Design the arm that carries one motor of a racing quadcopter. Students break arms often, so one spare must fit all four corners, be cheap, and not stay bent after a knock.

Datum: the M3 screw that fixes the arm to its standoff.

- Motor axis: 75.3 mm outboard. The base has four M3 holes on a 16 mm circle and may be turned to any angle. Shaft end and clip, up to 6.5 mm across, stand 1.2 mm below it.
- A second M3 screw lies 17.7 mm inboard, on the frame's middle line. That line crosses the arm at 52.3 degrees. The mirrored neighbour shares the screw and meets the arm there.
- The root lies in a seat 12.0 mm wide at the datum, widening outward by 8 degrees a side. Plates clamp it above and below, out to 6.2 mm from the datum.
- The arm must pull outward with the inner screw only eased.

Thrust is 15 N upward. Limits: 10 g and 6 mm thick. Yearly need: 6,000. No carbon or glass laminate is in stock.

Aluminium would keep a bend after a crash, so the arm is routed from 5 mm phenolic laminate, then turned over for the second face. It weighs about 7.5 g.

The two faces are alike, each with a motor relief 6.8 mm across and 1.5 mm deep. Turned over, the same arm serves the opposite hand. Three motor holes are enough and leave one side of the pad slim.

The root follows the seat's 8 degree taper with 0.1 mm of play. Its end is mitred along the middle line and has an open notch for the shared screw, so the arm draws straight out.

The shank narrows from 12.6 mm at the shoulder to 8.6 mm. Even if the full 15 x 75.3 = 1,130 N mm reached the screw hole, the 8.6 mm left beside it would see 32 MPa, against about 100. The weakness is stiffness: the motor rises about 2.3 mm at full thrust. Chamfers of 0.4 mm protect the edges.

The part in build123d (millimetres):

```python
"""Arm. Both faces are alike, so that one spare fits every corner."""

from math import atan2, cos, degrees, hypot, radians, sin, sqrt, tan
from build123d import *

WHEELBASE = 208
MOTOR_XY = WHEELBASE / 2 / sqrt(2)  # a true X
POST_X, POST_Y = 27.5, 14
ARM_ANGLE = degrees(atan2(MOTOR_XY - POST_Y, MOTOR_XY - POST_X))  # each arm points from its standoff to its motor
ARM_REACH = hypot(MOTOR_XY - POST_X, MOTOR_XY - POST_Y)
ROOT_LENGTH = POST_Y / sin(radians(ARM_ANGLE))
M3_CLEAR = 3.2
ARM = 5
EDGE = 0.4  # chamfer round both faces
SHOULDER_X, SHOULDER_HALF, SHOULDER_R = 3, 6.3, 5  # widest where it leaves the mid plate
SHANK_X, SHANK_HALF, SHANK_SWEEP = 23.5, 4.3, 350
ROOT_TAPER = 8  # a side; the root lies in a seat of the same taper, and draws out along the arm
ROOT_PLAY = 0.1  # to the seat and to the middle line
ROOT_HEEL_R, ROOT_TOE_R = 1, 0.6
MOTOR_PAD = [(67.3, -SHANK_HALF, 28), (76.9, -10.3, 3), (85.2, -11.5, 1.3), (85.4, 7.8, 2.5), (82.4, 10.4, 2.5),
             (79, 10.3, 2.5), (76.1, 7.8, 2), (70, 11.1, 2.5), (62.3, SHANK_HALF, 6)]
MOTOR_CIRCLE = 16  # 22xx motor base: M3 on a 16 mm circle, three of its four holes
MOTOR_HOLES = [(ARM_REACH + MOTOR_CIRCLE / 2 * cos(radians(a)), MOTOR_CIRCLE / 2 * sin(radians(a))) for a in (-45, 45, 135)]
RELIEF_D, RELIEF_DEPTH = 6.8, 1.5  # clears the motor shaft's end and its clip


def outline(corners, plane=Plane.XY):
    """A face bounded by straight lines, each corner rounded to its own radius."""
    with BuildSketch(plane) as face:
        with BuildLine():
            FilletPolyline(*[c[:2] for c in corners], radius=[c[2] if len(c) > 2 else 0 for c in corners], close=True)
        make_face()
    return face.sketch


def flipped(corners, sx, sy):
    """The corners mirrored into another quarter, still in the same sense."""
    return [(sx * x, sy * y, *r) for x, y, *r in corners][::sx * sy]


def root_half(along):
    return SHOULDER_HALF + (along - SHOULDER_X) * tan(radians(ROOT_TAPER))


def root_corner(side, y, play=0):
    """Where a flank of the root, moved out by play, crosses the frame's line y; in the arm's coordinates."""
    a = radians(ARM_ANGLE)
    along = (y - POST_Y - side * (root_half(0) + play) * cos(a)) / (sin(a) + side * tan(radians(ROOT_TAPER)) * cos(a))
    return along, side * (root_half(along) + play)


def arm_outline():
    shank = [(SHANK_X, SHANK_HALF, SHANK_SWEEP), (SHOULDER_X, SHOULDER_HALF, SHOULDER_R)]
    root = [(*root_corner(1, ROOT_PLAY), ROOT_TOE_R), (*root_corner(-1, ROOT_PLAY), ROOT_HEEL_R)]  # mitred against its neighbour
    with BuildSketch() as plan:
        add(outline([*MOTOR_PAD, *shank, *root, *flipped(shank, 1, -1)]))
        with Locations((-ROOT_LENGTH - M3_CLEAR / 2, 0)):  # open notch round the root screw
            SlotCenterToCenter(M3_CLEAR, M3_CLEAR, mode=Mode.SUBTRACT)
    return plan.sketch


with BuildPart() as arm:
    extrude(arm_outline(), ARM / 2, both=True)
    chamfer([edge for face in arm.faces().filter_by(Plane.XY) for edge in face.edges()], EDGE)
    with Locations((0, 0), *MOTOR_HOLES):
        Hole(M3_CLEAR / 2)
    with Locations(Location((ARM_REACH, 0, ARM / 2)), Location((ARM_REACH, 0, -ARM / 2))):
        Hole(RELIEF_D / 2, RELIEF_DEPTH)

result = arm.part
```
